A free-turning wheel is needed for the front end of a small rover's track, two a rover and 40 a year. It turns on a fixed 3 mm steel pin between two bosses 13.6 mm apart.

The track is a chain of flat shoes with lugs on the inside, in line with the wheel's middle. Each lug is 2 mm high, 6 mm wide at the shoe and 2 at the tip, with 45 degree sides. The wheel has to keep the track from wandering off by these lugs.

The frame's plates end in a 9 mm radius about the pin. Parts of the track reach 0.3 mm inside its shoes there, and should clear the plates by 1 mm. The wheel may be up to 24 mm across. With both runs pulling at motor stall it carries 24 N; running free, it turns at about 130 rpm. Expect dry grit and no oil.

Clearing the plates takes a radius of at least 9 + 1 + 0.3 = 10.3 mm. I make the wheel 21 mm across, which leaves 1.2 mm.

It is 13 mm wide, so it has 0.3 mm of play at each boss. A central V groove, 7 mm wide and 2.4 deep, takes the lugs with 0.4 mm left under their tips. Its flanks lean 45 degrees like the lugs' sides. That also lets the wheel print with its axis upright and no support in the groove. The rims' outer shoulders are blended.

PETG runs directly on the steel pin. At 24 N the pressure is 24 / (3 × 12.2) = 0.7 MPa, too little to call for a bush. The bore is 3.3 mm, loose enough to turn freely as printed, and its ends are chamfered.

CAD program (build123d, mm):

```python
"""Idler."""

from build123d import *

IDLER_D = 21
WHEEL_W = 13
WHEEL_BLEND = 1
GROOVE_W, GROOVE_DEPTH = 7, 2.4  # V groove that guides the lugs
PIN_D = 3
PIN_PLAY = 0.3
LEAD_IN = 0.4
diameter = IDLER_D

r, bore = diameter / 2, (PIN_D + PIN_PLAY) / 2
half = [(bore, WHEEL_W / 2 - LEAD_IN), (bore + LEAD_IN, WHEEL_W / 2), (r - WHEEL_BLEND, WHEEL_W / 2), (r, WHEEL_W / 2 - WHEEL_BLEND), (r, GROOVE_W / 2), (r - GROOVE_DEPTH, GROOVE_W / 2 - GROOVE_DEPTH)]
with BuildPart() as wheel:
    with BuildSketch(Plane.XZ) as section:
        Polygon(*half, *((x, -z) for x, z in reversed(half)), align=None)
        shoulders = section.vertices().group_by(Axis.X)[-1].sort_by(Axis.Y)
        fillet([shoulders[0], shoulders[-1]], 2 * WHEEL_BLEND)
    revolve(axis=Axis.Z)

result = wheel.part
```
